Base of an indoor two-wheeled robot; 100 a year. Datum: its top face, midway between the wheels; x rearward, z up, mm.
- Gearboxes: x −25.6 to 11.2, |y| 19.6 to 38.4, underside z 0.5; 3.1 holes at x −20, z 2.95 and 20.45; nose tabs above z 9.2; motors run on forward to x −54; output shafts, 5.4 across, also stick out inboard to |y| 10.7; 0.08 N m and 2.2 N at each axle.
- Wheels: 54 across, axle z 11.7, |y| 44 to 57.
- Cell holder: 31.5 x 57.5, centred at x 33, slides out rearward, pushes 5 N. Its stop has M3-threaded round spigots, 7 x 1.4, at x 53.5, y ±12.
- Pillars: x ±34.5, y ±43.5; M3-threaded hexagon spigots, 5.8 across flats, 1.4 long, flats facing x.
- Underneath: skid screw M3 at x −23, entering 6.6; caster screws M3 at x 38, y ±5, heads below the holder.
- Supply socket: 6.6 wide, x 26 to 44, y 34, underside z 8; its plug goes in from the rear; leads get pulled.
- Room: 130 circle, z below 30.

Every upright stands on one face, so a single PLA print, flat on the bed, carries them all; a cut plate would need each upright joined on.

The disc is 120 x 3 mm. Notches 56.5 mm long clear the wheels and leave a 77 mm waist under the gearboxes.

Each gearbox bolts to a lug 9 mm thick. Stall torque and wheel load put up to 7 N on holes 17.5 mm apart. Nuts slide from the front into slots 5.8 x 4.2 mm, behind a 3 mm wall. A 0.4 mm seat ends 0.1 mm under the gearbox.

A wall 8.8 mm high, below the nose tabs, has 0.25 mm play to gearboxes and holder. Cheeks 58 mm apart hold the holder's ends.

Spigot sockets have 0.2 mm play. One stop socket is 7.8 mm long, to take up 0.4 mm of scatter. A 4 mm boss gives the skid screw 7 mm of plastic. Countersinks set the caster screws 0.3 mm below the surface. The supply socket rests on a saddle with a lip and a tunnel for a cable tie.

The part in CadQuery (millimetres):

```python
"""Lower deck. Here z = 0 is its underside, 3 mm below the brief's datum."""

import math

import cadquery as cq

M3_CLEAR = 3.4
M3_COARSE = 3.6
M3_PILOT = 2.5
SUNK_HEAD_D = 6.72
LEAD_IN = 0.4
SPIGOT_L, PUSH_FIT = 1.4, 0.2  # printed spigots, and their play across the socket
DECK_D = 120
DECK_T = 3
NOTCH_L, WAIST, TIP_R = 56.5, 77, 0.3
PILLAR_X = 34.5
PILLAR_Y = 43.5
PILLAR_KEY_AF, PILLAR_TURN = 5.8, 30  # the hexagon spigot at its foot, with a flat toward the deck's edge
AXLE_OVER_DECK = 11.7
PILLARS = [(x, y) for x in (-PILLAR_X, PILLAR_X) for y in (-PILLAR_Y, PILLAR_Y)]
LUG_X, LUG_L, LUG_T, LUG_H, LUG_R, LUG_FOOT = -16, 18, 9, 27, 1.5, 3
NUT_SLOT_AF, NUT_SLOT_W, NUT_WALL = 5.8, 4.2, 3  # the wall lies between nut and gearbox
SEAT_W, SEAT_T = 12, 0.4  # under each gearbox
SKID_X = -23
SKID_BOSS_D = 7
SKID_BOSS_H = 4
CASTER_X = 51
TONGUE_REACH = 13
TONGUE_Y = 5
CASTER_SINK = 0.3
CASTER_SCREWS = [(CASTER_X - TONGUE_REACH, y) for y in (-TONGUE_Y, TONGUE_Y)]
MOTOR_Y = 29
BOX_W = 18.8
BOX_NOSE = 11.2
BOX_END = -25.6
MOUNT_X = -20
MOUNT_PITCH = 17.5
HOLDER_X = 33
HOLDER_W = 31.5
HOLDER_L = 57.5
BAY_PLAY, WALL_H, CHEEK_L, CHEEK_T, CHEEK_H, CHEEK_LEAD = 0.25, 8.8, 7, 2.6, 4.6, 1
STOP_T = 9
STOP_Y = 12
STOP_SPIGOT_D = 7
STOP_SLOT_L = 7.8  # the right spigot's socket is oblong, and takes up the scatter of the two prints
WALL_X = (BOX_NOSE + BAY_PLAY, HOLDER_X - HOLDER_W / 2 - BAY_PLAY)
BAY_W = HOLDER_L + 2 * BAY_PLAY
STOP_X = HOLDER_X + HOLDER_W / 2 + BAY_PLAY + STOP_T / 2
STOP_SCREWS = [(STOP_X, y) for y in (-STOP_Y, STOP_Y)]
JACK_X = 44
JACK_Y = 34
JACK_L = 18
JACK_W = 6.6
SADDLE_L, SADDLE_H, SADDLE_LIP_L, SADDLE_LIP_H = 14, 8, 2, 1
TIE_X = 31
TUNNEL_W = 3.2
TUNNEL_H = 1.6
TUNNEL_Z = 4

MOUNT_HOLES = [(MOUNT_X, y) for y in (-MOUNT_PITCH / 2, MOUNT_PITCH / 2)]

gearbox_y, sunk = MOTOR_Y - BOX_W / 2, DECK_T - SPIGOT_L
lug_y, slot_y, lug_front = gearbox_y - LUG_T / 2, gearbox_y - NUT_WALL - NUT_SLOT_W / 2, LUG_X - LUG_L / 2
bolts = [(x, DECK_T + AXLE_OVER_DECK + z) for x, z in MOUNT_HOLES]
hex_corners = 1 / math.cos(math.radians(30))  # a hexagon's width over corners, for a width of 1 over flats

deck = (
    cq.Workplane("XY")
    .circle(DECK_D / 2)
    .extrude(DECK_T)
    .pushPoints([(0, (WAIST + DECK_D) / 2), (0, -(WAIST + DECK_D) / 2)])
    .rect(NOTCH_L, DECK_D)
    .cutThruAll()
    .edges("|Z")
    .filter(lambda e: abs(e.Center().y) > WAIST / 2 + 1)
    .fillet(TIP_R)
)
for screws, hole in ((PILLARS, M3_CLEAR), (STOP_SCREWS, M3_COARSE)):
    deck = (
        deck.faces("<Z")
        .workplane(origin=(0, 0, 0))
        .pushPoints(screws)
        .cskHole(hole, M3_CLEAR + 2 * LEAD_IN, 90)
    )

# sockets for the pillars and the battery stop
pillar_key = (
    cq.Workplane("XY")
    .polygon(6, (PILLAR_KEY_AF + PUSH_FIT) * hex_corners)
    .extrude(SPIGOT_L)
    .rotate((0, 0, 0), (0, 0, 1), PILLAR_TURN)
)
for x, y in PILLARS:
    deck = deck.cut(pillar_key.translate((x, y, sunk)))
# the round socket places the stop, and the oblong one keeps it from turning
stop_sockets = (
    cq.Workplane("XY", origin=(0, 0, sunk))
    .pushPoints(STOP_SCREWS[:1])
    .circle((STOP_SPIGOT_D + PUSH_FIT) / 2)
    .extrude(SPIGOT_L)
    .pushPoints(STOP_SCREWS[1:])
    .slot2D(STOP_SLOT_L, STOP_SPIGOT_D + PUSH_FIT, 90)
    .extrude(SPIGOT_L)
)
deck = deck.cut(stop_sockets)

# a lug for each gearmotor, with a gusset fore and aft
lug_back = LUG_X + LUG_L / 2
lug = (
    cq.Workplane("XZ", origin=(0, -lug_y, 0))
    .polyline(
        [
            (lug_front - LUG_FOOT, DECK_T),
            (lug_back + LUG_FOOT, DECK_T),
            (lug_back, DECK_T + LUG_FOOT),
            (lug_back, DECK_T + LUG_H),
            (lug_front, DECK_T + LUG_H),
            (lug_front, DECK_T + LUG_FOOT),
        ]
    )
    .close()
    .extrude(LUG_T / 2, both=True)
    .edges("|Y and >Z")
    .fillet(LUG_R)
    .faces("<Y")
    .workplane(origin=(0, 0, 0))
    .pushPoints(bolts)
    .cskHole(M3_CLEAR, M3_CLEAR + 2 * LEAD_IN, 90)
)
# each nut is pushed into a slot from the front; the slot holds it by its flats and both its faces
slot_l = MOUNT_X - lug_front + LUG_FOOT
nut_slots = (
    cq.Workplane("XZ", origin=(0, -slot_y, 0))
    .pushPoints(bolts)
    .polygon(6, NUT_SLOT_AF * hex_corners)
    .extrude(NUT_SLOT_W / 2, both=True)
    .pushPoints([(x - slot_l / 2, z) for x, z in bolts])
    .rect(slot_l, NUT_SLOT_AF)
    .extrude(NUT_SLOT_W / 2, both=True)
)
lug = lug.cut(nut_slots)
for _, z in bolts:  # its mouth is flared
    lug = lug.cut(
        cq.Workplane("XY", origin=(lug_front, -slot_y, z))
        .polygon(4, NUT_SLOT_W + 2 * LEAD_IN)
        .extrude(NUT_SLOT_AF / 2, both=True)
    )
deck = deck.union(lug).union(lug.mirror("XZ"))

# a seat under each gearbox, which ends 0.1 below it
for y in (-gearbox_y - SEAT_W / 2, gearbox_y + SEAT_W / 2):
    deck = deck.union(
        cq.Workplane("XY", origin=(BOX_END, y, DECK_T))
        .box(WALL_X[0] - BOX_END, SEAT_W, SEAT_T, centered=(False, True, False))
    )

# the wall stands between the gearboxes' noses and the holder, with play on each side
wall = (
    cq.Workplane("XY", origin=(WALL_X[0], 0, DECK_T))
    .box(WALL_X[1] - WALL_X[0], BAY_W + 2 * CHEEK_T, WALL_H, centered=(False, True, False))
    .edges("|Y and >Z")
    .chamfer(LEAD_IN)
)
cheek = (
    cq.Workplane("XY", origin=(WALL_X[1], BAY_W / 2, DECK_T))
    .box(CHEEK_L, CHEEK_T, CHEEK_H, centered=False)
    .edges("|Z and >X and <Y")
    .chamfer(CHEEK_LEAD)
)
deck = deck.union(wall).union(cheek).union(cheek.mirror("XZ"))

# the saddle for the supply socket, with a lip that takes the plug's push and a tunnel for the tie
saddle_x = JACK_X - JACK_L
saddle = (
    cq.Workplane("XZ", origin=(0, JACK_Y, 0))
    .polyline(
        [
            (saddle_x - SADDLE_LIP_L, DECK_T),
            (saddle_x + SADDLE_L, DECK_T),
            (saddle_x + SADDLE_L, DECK_T + SADDLE_H),
            (saddle_x, DECK_T + SADDLE_H),
            (saddle_x, DECK_T + SADDLE_H + SADDLE_LIP_H),
            (saddle_x - SADDLE_LIP_L, DECK_T + SADDLE_H + SADDLE_LIP_H),
        ]
    )
    .close()
    .moveTo(TIE_X, DECK_T + TUNNEL_Z - TUNNEL_H / 2)
    .rect(TUNNEL_W, TUNNEL_H)
    .extrude(JACK_W / 2, both=True)
)
deck = deck.union(saddle)

# the boss for the skid's screw
deck = deck.union(
    cq.Workplane("XY", origin=(SKID_X, 0, DECK_T)).circle(SKID_BOSS_D / 2).extrude(SKID_BOSS_H)
)
deck = (
    deck.faces("<Z")
    .workplane(origin=(0, 0, 0))
    .pushPoints([(SKID_X, 0)])
    .cskHole(M3_PILOT, M3_PILOT + 2 * LEAD_IN, 90)
)
deck = (
    deck.copyWorkplane(cq.Workplane("XY", origin=(0, 0, DECK_T)))
    .pushPoints(CASTER_SCREWS)
    .cskHole(M3_CLEAR, SUNK_HEAD_D + 2 * CASTER_SINK, 90)
)

result = deck
```
